Please design the lid that closes the underside of a robot arm's cast base. Above it is the cable room; below it is the cell floor, with grinding dust and some splashed water.

The opening is 264 mm across. Round it is a flat seat in a recess of 292 mm diameter, with six M4 threads, 8 mm deep, on a 278 mm circle. The first is at 30° from the base's forward axis and the rest follow every 60°. The floor lies 8 mm below the seat, and nothing may touch it when the base is bolted down. Sealing compound goes on the seat.

The lid carries no load except handling. It comes off when the cables are serviced. We need 400 a year.

The lid only has to keep dust and splashes out, so a flat disc of DC01 sheet, 1.5 mm thick, is enough. It is laser cut with its holes in one pass and powder coated against damp from the floor.

The height decides the thickness. An M4 cap head is 4 mm high, so lid and heads take 5.5 of the 8 mm and stay 2.5 mm clear of the floor. No countersinks or pressed recesses are needed.

The disc is 290 mm across, which leaves 1 mm all round in the recess and a 13 mm wide overlap on the seat for the compound. Six 4.5 mm holes on the 278 mm circle give the M4 screws 0.5 mm of play. They leave 3.75 mm of metal to the rim.

The part in build123d (millimetres):

```python
"""Floor lid."""

import math
from build123d import *

X, Y, Z = Vector(1, 0, 0), Vector(0, 1, 0), Vector(0, 0, 1)
ORIGIN = Vector(0, 0, 0)
CLEARANCE = {3: 3.4, 4: 4.5, 5: 5.5, 6: 6.6, 8: 9, 10: 11}
FLOOR_LID_D = 290
FLOOR_LID_T = 1.5
FLOOR_LID_CIRCLE = 278


def on(at, out):
    """The plane through a point whose normal is out."""
    across = Y if abs(out.X) > 0.8 else X
    return Plane(origin=at, x_dir=across - out * across.dot(out), z_dir=out)


def place(at, out, turn=0):
    return on(at, out).location * Rot(0, 0, turn)


def spots_at(centre, axis, diameter, angles):
    plane = on(centre, -Y if abs(axis.Y) == 1 else X if abs(axis.X) == 1 else axis)
    return [plane.from_local_coords(Vector(diameter / 2, 0).rotate(Axis.Z, a)) for a in angles]


def bolt_circle(centre, axis, diameter, count, start=0):
    return spots_at(centre, axis, diameter, [start + 360 * k / count for k in range(count)])


def revolved(points):
    """A solid of revolution about z through (radius, z)."""
    with BuildPart() as part:
        with BuildSketch(Plane.XZ):
            with BuildLine():
                Polyline(*points, close=True)
            make_face()
        revolve(axis=Axis.Z)
    return part.part


def hole_shape(h):
    r = h.d / 2
    if h.thread and h.through:
        return revolved([(0, 1), (h.thread / 2, 1), (h.thread / 2, -h.depth), (0, -h.depth)])
    mouth = (h.thread, h.thread_depth) if h.thread else h.sunk
    top = [(mouth[0] / 2, 1), (mouth[0] / 2, -mouth[1]), (r, -mouth[1])] if mouth else [(r, 1)]
    point = 0 if h.through else r / math.tan(math.radians(h.tip / 2))
    return revolved([(0, 1), *top, (r, -h.depth), (0, -h.depth - point)])


def drill(groups):
    tools = [place(spot, holes.out) * shape for holes, shape in zip(groups, map(hole_shape, groups)) for spot in holes.spots]
    if tools:
        add(tools, mode=Mode.SUBTRACT)


def pierce(spots, d):
    with Locations(*spots):
        Circle(d / 2, mode=Mode.SUBTRACT)


def disc_outline(d, circle, count, start=0, bore_d=0):
    with BuildSketch() as outline:
        Circle(d / 2)
        pierce(bolt_circle(ORIGIN, Z, circle, count, start), CLEARANCE[4])
        if bore_d:
            pierce([ORIGIN], bore_d)
    return outline.sketch


outline = disc_outline(FLOOR_LID_D, FLOOR_LID_CIRCLE, 6, 30)
thickness = FLOOR_LID_T
holes = ()

with BuildPart() as part:
    with BuildSketch():
        add(outline)
    extrude(amount=thickness)
    drill(holes)

result = part.part
```
